A desktop device needs 1,200 push buttons a year. Each passes a finger's press through the housing to a small switch on a board inside. Distances run inward along the button's axis from its outer face.

- The housing has a 12.7 mm round hole. Its inner face, 3.1 mm in, is the outward stop; around it 15.3 mm is free.
- The switch plunger, 3.5 mm across, stands 11.4 mm in when free. At rest the button must hold it pressed by 0.4 mm; 0.9 mm of travel remains. It takes 3.5 N.
- The board with the switch arrives last, sliding down across the axis, and nobody can reach in to guide it.
- Two fixed toes, 1.5 mm apart, start 5.5 mm in and lie 3.7 to 5.2 mm below the axis. They may be used to stop the button turning or falling in.
- It should not matter which way up it is fitted.

The switch comes in sideways and must end up pressed by 0.4 mm, so the stem is a ramp. It is a blade 0.9 mm thick at its root and 0.7 mm at its tip, which fits between the toes with at least 0.3 mm each side. Its edges slope at 22 degrees from a 2 mm tip, 11.8 mm in, to 9.2 mm at the rim. The free plunger passes the rim with 2.2 mm to spare and is pushed back as it rides to the tip. Both edges slope, so either way up works.

A 15 mm flange, 1.2 mm thick, stops on the housing. After 0.9 mm of stroke it is still 0.3 mm short of the toes. The 12.4 mm cap leaves 0.15 mm all round in the hole and is hollow behind a 1.6 mm face.

Moulded in PC-ABS, it parts at the flange, which also takes the gate, so neither leaves a mark that shows. The blade could: it stands on the back of the face. Its root is therefore 56% as thick as the face, where 50 to 60% is usual; a root of 1.2 mm would be 75%, and a sink line would be likely to show across the face.

The model, in CadQuery:

```python
"""Button. Its axis is z, pointing into the housing; the face is at z = 0.
BUTTON_FACE, BUTTON_SEAT and FRONT_Y (the board's front) are places counted from the device's centre, negative toward the finger."""

from math import radians, tan
import cadquery as cq

DRAFT = 0.6
SLOPE = tan(radians(DRAFT))
RIB = 1.2
PLAY = 0.1
BUTTON_D, BUTTON_FACE = 12.4, -36.4
SWITCH_PRELOAD = 0.4
BUTTON_SEAT, BUTTON_FLANGE_D, BUTTON_WALL = -33.3, 15, 1.6
BLADE_T = 0.9  # at its root; a thicker one would leave a sink line on the face
BLADE_TIP = 2
BLADE_RAMP = 22
FRONT_Y = -20
SWITCH_H = 5
SIDES = (1, -1)


r, flange, stem = BUTTON_D / 2, BUTTON_SEAT - BUTTON_FACE, FRONT_Y - SWITCH_H + SWITCH_PRELOAD - BUTTON_FACE
rim = BUTTON_FLANGE_D / 2 - PLAY / 2
button = (
    cq.Workplane("XZ")
    .polyline([(0, 0), (r - flange * SLOPE, 0), (r, flange), (BUTTON_FLANGE_D / 2, flange), (rim, flange + RIB),
               (r - 1.4, flange + RIB), (r - 1.5, BUTTON_WALL), (0, BUTTON_WALL)])
    .close()
    .revolve(360, (0, 0, 0), (0, 1, 0))
    .faces("<Z").edges().fillet(0.5)
)

# the blade has a ramp on both edges, so that it fits either way up
edge = [(r - 1, BUTTON_WALL), (r - 1, flange + RIB), (rim - PLAY / 2, flange + RIB),
        (rim - PLAY, stem - (rim - BLADE_TIP / 2) * tan(radians(BLADE_RAMP))), (BLADE_TIP / 2, stem)]
blade = (
    cq.Workplane("YZ")
    .polyline([(side * y, z) for side in SIDES for y, z in edge[::side]])
    .close()
    .extrude(BLADE_T, both=True)
)
drafted = (
    cq.Workplane("XY", origin=(0, 0, BUTTON_WALL))
    .rect(BLADE_T, 2 * BUTTON_FLANGE_D)
    .extrude(stem, taper=DRAFT)
)

result = button.union(blade.intersect(drafted))
```
